This is the rear half of a robot's torso; it covers the frame and an 8 W computer and carries a stop button that a palm may push with 40 N. The datum is the hem's middle on the parting plane with the chest: M4 nuts in a steel frame face backward 14.5 mm behind it, at 36 and 112 mm aside and 70 mm up, 52 mm aside and 266 mm up, and 158 mm aside and 269 mm up. The chest's edge is up to 286 mm wide at the hips and 426 mm over the shoulders, 288 mm up; at flanks and shoulders its 3 mm wall is stepped inside, 2.8 mm deep, so that the outer 1.5 mm is left. A collar sits 346 mm up, 248 mm wide and reaching 156 mm back, and two thighs enter at the hem from 18 to 135 mm aside and 44 mm back. The computer, 80 mm high, is centred 152 mm up; the button needs a flat panel with a 22 mm hole. 2,000 a year.

A large, lightly loaded cover with double curves is an injection moulding; I choose white ABS with a 3 mm wall. It draws straight backward, and so do its eight screw wells. Each well brings a 3 mm floor down to the frame, so the screws clamp plastic against steel and never pull on the outer skin.

At flanks and shoulders a thin lip, 2.5 mm long, slides inside the chest's edge. It keeps the two skins level between screws. The thighs pass the hem with 1 mm of gap.

The stop button sits 174 mm above the hem, in the middle. The back is curved there, so I sink a flat 50 mm across for the button and its nut. Two rows of nine slots, each 3 × 24 mm, let air in near the computer's lower edge and out above it. With 8 W that should do without a fan; the temperature has to be tested.

The model, in build123d:

```python
"""Back shell. X is forward, Y left, Z up; the brief's datum, the hem's middle on the parting plane, lies at (-20, 0, 656)."""

import math
from bisect import bisect
from functools import cache
from itertools import accumulate
from build123d import *

SIDES = (1, -1)  # left, right
UP, DOWN, AHEAD, ASTERN = (0, 0, 1), (0, 0, -1), (1, 0, 0), (-1, 0, 0)
WALL = 3
DRAFT = 1.5
LIP_H = 2.5
LIP_PLAY = 0.15
CLEAR = {2.9: 3.4, 3: 3.4, 4: 4.5, 4.2: 4.8, 4.8: 5.5, 5: 5.5, 6: 6.6, 8: 9}
WELL_D, WELL_FLOOR = 9.5, 3  # the recess for a shell's screw
VENT_PITCH = 9
SHEET = 2
MID_X = -20
HEM_Z = 656
HEM_SLOPE = 6
WAIST_Z = 776
COLLAR_Z = 1002
THIGH = (18, 135, -64, 64, 3, 3.2)
TRUNK = [(645, 132, -86, 78, 4, 3.4), (700, 133, -96, 80, 3.6, 3.2), (740, 132, -106, 80, 3.4, 3.2), (768, 130, -113, 80, 3.3, 3.2), (WAIST_Z, 129, -115, 80, 3.2, 3.2),
         (784, 130.5, -116, 80, 3.2, 3.2), (810, 132.5, -118, 79, 3.2, 3.2), (860, 133, -120, 76, 3.2, 3.2), (915, 132, -124, 74, 3.2, 3.1), (955, 129, -143, 74, 3.1, 2.7), (982, 126, -163, 78, 3, 2.4), (COLLAR_Z, 124, -176, 85, 2.8, 2.3)]
HIP_PAD = [(645, 143, -64, 58, 6, 5), (700, 143, -64, 58, 6, 5), (725, 141, -63, 56, 4.6, 3.8), (745, 135.5, -60, 50, 3.4, 2.9), (766, 124, -54, 40, 2.8, 2.6)]
SHOULDER = (MID_X, 95, 213, 879, 1008, 3.8, 944)
SHOULDER_BACK = [(-77, 143, 161, 937, 955, 2.2, 946), (-73, 130, 174, 923, 969, 2.2, 946), (-63, 115, 189, 906, 986, 2.3, 946), (-48, 104, 202, 892, 999, 2.6, 945), (-34, 98, 209, 884, 1005, 3.1, 944), SHOULDER]
SHOULDER_FRONT = [SHOULDER, (0, 104, 212, 881, 1004, 3.4, 938), (25, 121, 210.5, 884, 987, 2.9, 927), (42, 133, 207.5, 891, 968, 2.6, 924), (52, 144, 198, 901, 953, 2.4, 924), (60, 158, 184, 913, 939, 2.2, 925)]
STOP_AT, STOP_D = (-116, 0, 830), 22  # on a flat sunk in the back; the button's head stands 22 proud of the flat
BACK_VENT_Z, BACK_VENTS = (765, 890), 9
LIP_FROM = (127, HEM_Z + 18)  # the torso's seam is lapped outside this y and above this z
UPRIGHT_D = 25
FRAME_REAR = MID_X - UPRIGHT_D / 2
BACK_SCREWS = [(s * y, z) for y, z in ((36, 726), (112, 726), (52, 922), (158, 925)) for s in SIDES]
UPRIGHT = Plane(origin=(0, 0, 0), x_dir=(0, 0, 1), z_dir=(1, 0, 0))  # rows rise; the halves are front and back
HALF_RING = 18


def tan(degrees):
    return math.tan(math.radians(degrees))


def ring(row, slope):
    """Points round the section at x: y0 to y1 wide at height mid, z0 to z1 high, closer together at its corners. Both halves lean in from mid by slope."""
    x, y0, y1, z0, z1, n_above, n_below, mid = row
    y, half, points = (y0 + y1) / 2, (y1 - y0) / 2, []
    for high, n, way in ((z1 - mid, n_above, 1), (z0 - mid, n_below, -1)):
        fine = []
        for k in range(121):
            c, s = math.cos(k * math.pi / 120), math.sin(k * math.pi / 120)
            r = (abs(c) ** n + abs(s) ** n) ** (-1 / n)
            fine.append((y + way * (half - slope * abs(high) * r * s) * r * c, mid + high * r * s))
        steps = [(b[0] - a[0], b[1] - a[1]) for a, b in zip(fine, fine[1:])]
        turns = [abs(math.atan2(a[0] * b[1] - a[1] * b[0], a[0] * b[0] + a[1] * b[1])) for a, b in zip(steps, steps[1:])]
        run = [0, *accumulate(math.hypot(*step) + min(half, abs(high)) * (a + b) / 6 for step, a, b in zip(steps, turns[:1] + turns, turns + turns[-1:]))]
        for k in range(HALF_RING):
            i = bisect(run, s := run[-1] * k / HALF_RING) - 1
            t = (s - run[i]) / (run[i + 1] - run[i])
            points.append(Vector(x, fine[i][0] + steps[i][0] * t, fine[i][1] + steps[i][1] * t))
    return points


def even(rows, step):
    """Rows at even steps, on curves that pass through the given ones and never overshoot them."""
    steps = [math.hypot(b[0] - a[0], max(abs(v - u) for u, v in zip(a[1:5], b[1:5]))) for a, b in zip(rows, rows[1:])]
    rates = [[(v - u) / h for u, v in zip(a, b)] for a, b, h in zip(rows, rows[1:], steps)]
    slopes = [rates[0], *([2 * p * q / (p + q) if p * q > 0 else 0 for p, q in zip(a, b)] for a, b in zip(rates, rates[1:])), rates[-1]]
    out, count = [], round(sum(steps) / step) + 1
    for i in range(count):
        s, k = i * sum(steps) / (count - 1), 0
        while k < len(steps) - 1 and s > steps[k]:
            s, k = s - steps[k], k + 1
        t, h = s / steps[k], steps[k]
        out.append([(1 + 2 * t) * (1 - t) ** 2 * a + t * (1 - t) ** 2 * h * p + t * t * (3 - 2 * t) * b + t * t * (t - 1) * h * q for a, b, p, q in zip(rows[k], rows[k + 1], slopes[k], slopes[k + 1])])
    return out


def body(rows, inset=0.0, side=0, open_ends=(False, False), step=12, lean=DRAFT, at=Plane.XY, warp=lambda p: p):
    """A smooth solid along X through rows (x, y0, y1, z0, z1, n above, n below, mid), its skin moved in by inset.
    side: 1 or -1 gives only the half above or below mid. An inset body runs 1 past its open ends and past mid, so that a shell is one body less the other."""
    grid = [[warp(p) for p in ring(row, tan(lean))] for row in even(rows, step)]
    last, count, wires = len(grid) - 1, 2 * HALF_RING, []
    for i, points in enumerate(grid):
        if inset:
            moved, end = [], {0: 0, last: 1}.get(i)
            for j, p in enumerate(points):
                along = (grid[min(i + 1, last)][j] - grid[max(i - 1, 0)][j]).normalized()
                q = p - (points[(j + 1) % count] - points[j - 1]).cross(along).normalized() * inset
                if end is not None:  # the ends stay flat
                    x = p.X + (-1 if end else 1) * (-1 if open_ends[end] else inset)
                    q = q + along * ((x - q.X) / along.X) if along.X > 0.4 else Vector(x, q.Y, q.Z)
                moved.append(Vector(q.X, q.Y, p.Z - side) if j % HALF_RING == 0 else q)
            points = moved
        points = [at.from_local_coords(p) for p in points]
        arcs = [points[:HALF_RING + 1], points[HALF_RING:] + points[:1]]
        edges = [Edge.make_spline(arc, parameters=list(range(HALF_RING + 1))) for arc in (arcs if not side else [arcs[side < 0]])]
        wires.append(Wire(edges + [Edge.make_line(points[0], points[HALF_RING])] * bool(side)))
    return Solid.make_loft(wires)


def standing(rows, mid=MID_X):
    """Rows of a body that is the same left and right."""
    return [(z, -half, half, back, front, n[0], n[-1], (back + front) / 2 if mid is None else mid) for z, half, back, front, *n in rows]


def beyond(plane, size=1500):
    """All that lies in front of the plane."""
    return Solid.make_box(size, size, size, Plane(plane.from_local_coords((-size / 2, -size / 2, 0)), plane.x_dir, plane.z_dir))


def facing(origin, way):
    return Plane(origin=origin, z_dir=way)


def cone(d, length, at, way=UP, taper=0.6):
    """A pin or boss, d across at its start, that widens by taper along its way."""
    plane = facing(at, way)
    return Solid.make_cone(d / 2, d / 2 + length * tan(taper), length, plane) if taper else Solid.make_cylinder(d / 2, length, plane)


def block(plane, width, height, corner, length, taper):
    """A rounded rectangle on the plane that grows by taper along its length."""
    with BuildPart() as part:
        for depth in (0, length):
            grow = depth * tan(taper)
            with BuildSketch(plane.offset(depth)):
                RectangleRounded(width + 2 * grow, height + 2 * grow, max(corner + grow, 0.5))
        loft(ruled=True)
    return part.part


def forward(x, y, z):
    """The plane that looks along +X, with Y across and Z up."""
    return Plane(origin=(x, y, z), x_dir=(0, 1, 0), z_dir=(1, 0, 0))


def rod(d, length, at, way=UP):
    return cone(d, length, at, way, 0)


def slab(*size):
    with BuildPart() as part:
        Box(*size, align=(Align.CENTER, Align.CENTER, Align.MIN))
    return part.part


def well(at, way, length, w, d=WELL_D):
    """A screw's recess, grown by w, whose floor bears on the piece at that place; it opens along way."""
    return cone(d + 1.4 * w, length, Vector(at) + Vector(way) * (WELL_FLOOR - w * WELL_FLOOR / WALL), way, 0.7)


def faces_on(shape, plane):
    return [f for f in shape.faces().filter_by(GeomType.PLANE) if abs(f.normal_at().dot(plane.z_dir)) > 0.9999 and abs(plane.to_local_coords(f.center()).Z) < 1e-3]


def lip(shell, seam, within):
    """The tongue of a lapped seam: the inner half of the shell's rim, drawn out past the seam's plane."""
    return [Solid.extrude(face, seam.z_dir * LIP_H) for rim in faces_on(shell, seam) for part in within.solids() for face in (rim & part or Compound([])).faces()]


def shoulders(rows, w, open_ends):
    """Half of the left shoulder, from the parting to the front or the back."""
    return body([(x, inner, outer, bottom, top, 2.3, n, mid) for x, inner, outer, bottom, top, n, mid in rows], w, open_ends=open_ends, step=8, lean=0)


@cache
def trunk(w, side):
    rise = 200 * tan(HEM_SLOPE)
    with BuildPart() as form:
        add(body(standing(TRUNK), w, side, (False, True), step=7, at=UPRIGHT))
        add(body(standing(HIP_PAD), w, side, at=UPRIGHT))
        with BuildSketch(Plane.XZ):  # the hem rises to front and back
            with Locations((MID_X, HEM_Z + w)):
                Polygon((-side * 200, -rise), (side * 200, rise), (side * 200, -100), (-side * 200, -100), align=None)
        extrude(amount=250, both=True, mode=Mode.SUBTRACT)
    return form.part


def leg_openings(gap=1):
    inner, outer, back, front, *n = THIGH
    right = body([(z, inner - gap, outer + gap, back - gap, front + gap, *n, MID_X) for z in (HEM_Z - 4 - gap, HEM_Z + 15 + gap)], lean=DRAFT, at=UPRIGHT)
    return [right, right.mirror(Plane.XZ)]


def torso_lap(w, depth):
    """Flanks and shoulders at the seam, w inside the skin, from the seam on forward."""
    left, behind = shoulders(SHOULDER_FRONT, w, (True, False)), forward(MID_X - 1, 0, 0)
    with BuildPart() as lap:
        add([Solid.extrude(face, (1 + depth, 0, 0)) for part in (trunk(w, 1), left, left.mirror(Plane.XZ)) for face in faces_on(part, behind)])
        add([slab(200, 2 * (LIP_FROM[0] + 2 * w - WALL), 2 * COLLAR_Z), beyond(facing((0, 0, LIP_FROM[1] + 2 * w), DOWN))], mode=Mode.SUBTRACT)
    return lap.part


@cache
def back_form(w):
    with BuildPart() as form:
        add(trunk(w, -1))
        left = shoulders(SHOULDER_BACK, w, (False, True))
        add([left, left.mirror(Plane.XZ)])
        wells = [well((FRAME_REAR - SHEET, y, z), ASTERN, 110, w) for y, z in BACK_SCREWS]
        add(wells + [cone(50 + 1.4 * w, 32, Vector(STOP_AT) + Vector(w, 0, 0), ASTERN, 22)], mode=Mode.SUBTRACT)
    return form.part


with BuildPart() as back:
    add(back_form(0))
    add(back_form(WALL), mode=Mode.SUBTRACT)
    add(lip(back.part, forward(MID_X, 0, 0), torso_lap(WALL / 2 + LIP_PLAY, LIP_H)))
    holes = [rod(CLEAR[4], 5, (FRAME_REAR - 1, y, z), ASTERN) for y, z in BACK_SCREWS] + [rod(STOP_D + 0.3, WALL + 1, STOP_AT, AHEAD)]
    holes += [block(forward(-132, (k - BACK_VENTS // 2) * VENT_PITCH, z), 3, 24, 1.4, 32, 0) for z in BACK_VENT_Z for k in range(BACK_VENTS)]  # air for the computer
    add(holes + leg_openings(), mode=Mode.SUBTRACT)

result = back.part
```
